Hard-anodised pressure housings, 127 mm in diameter, are carried upright on flat plates and bars in a towed deep-sea sled. This part is the fixed half of the support between housing and plate; a separate cap closes round the other half. The housing's axis is 72 mm from the plate. M8 screws come through the plate from behind, and others through the cap from the front, all 73 mm to either side of the axis.

The heaviest housing is about 10 kg and rests on two supports. A proof lift doubles its weight, which acts along the housing's own axis, so it tries to slide. The anodising must not be scratched, since bare aluminium pits in seawater. Six are needed a year.

Each support has to stop 10 x 9.81 x 2 / 2 = 98 N from sliding. At a friction of 0.2 on two halves that takes only about 250 N of squeeze, which two M8 screws give easily. Strength is not the issue; the coating is. Acetal is softer than the anodising, insulates it and does not corrode.

The block is milled from 25 mm plate, 165 mm wide, with a half-round seat of 127 mm. At the thinnest place 8.5 mm remains behind the housing. The front face stops 1 mm short of the axis, so the cap can draw down on the housing before the halves meet.

Plate screws and cap screws share the same two lines, each in its own blind thread from its own face. The threads are 21 mm deep, over two and a half diameters, because plastic threads are weak. The housing can be taken out while the saddle stays on its plate.

CAD program (CadQuery, mm):

```python
"""Large saddle."""

import cadquery as cq

CLAMP_T = 25
CLAMP_GAP = 2
CLAMP_LAND = 9.5
CLAMP_THREAD = 21
HOUSING_D = 127
CLAMP_HEIGHT = 72
SCREW_D = 8
BOTH = (-1, 1)
COARSE = {3: 0.5, 4: 0.7, 5: 0.8, 6: 1, 8: 1.25}


def tap_drill(d, depth):
    """Diameter and depth of the drill for a tapped hole."""
    pitch = COARSE[d]
    return round((d - pitch) * 10 + 0.1) / 10, depth + 3 * pitch


clamp_screw_y = HOUSING_D / 2 + CLAMP_LAND

block = (
    cq.Workplane("XY", origin=(-CLAMP_HEIGHT, 0, 0))
    .box(
        CLAMP_HEIGHT - CLAMP_GAP / 2,
        2 * (clamp_screw_y + CLAMP_LAND),
        CLAMP_T,
        centered=(False, True, True),
    )
    .cut(cq.Workplane("XY").circle(HOUSING_D / 2).extrude(CLAMP_T / 2, both=True))
)

# threads are plain, at their major diameter
core_d, core_depth = tap_drill(SCREW_D, CLAMP_THREAD)
screws = [(s * clamp_screw_y, 0) for s in BOTH]
for x, way in ((-CLAMP_GAP / 2, -1), (-CLAMP_HEIGHT, 1)):
    mouths = cq.Workplane("YZ", origin=(x, 0, 0)).pushPoints(screws)
    block = block.cut(mouths.circle(SCREW_D / 2).extrude(way * CLAMP_THREAD))
    mouths = cq.Workplane("YZ", origin=(x, 0, 0)).pushPoints(screws)
    block = block.cut(mouths.circle(core_d / 2).extrude(way * core_depth))

result = block
```
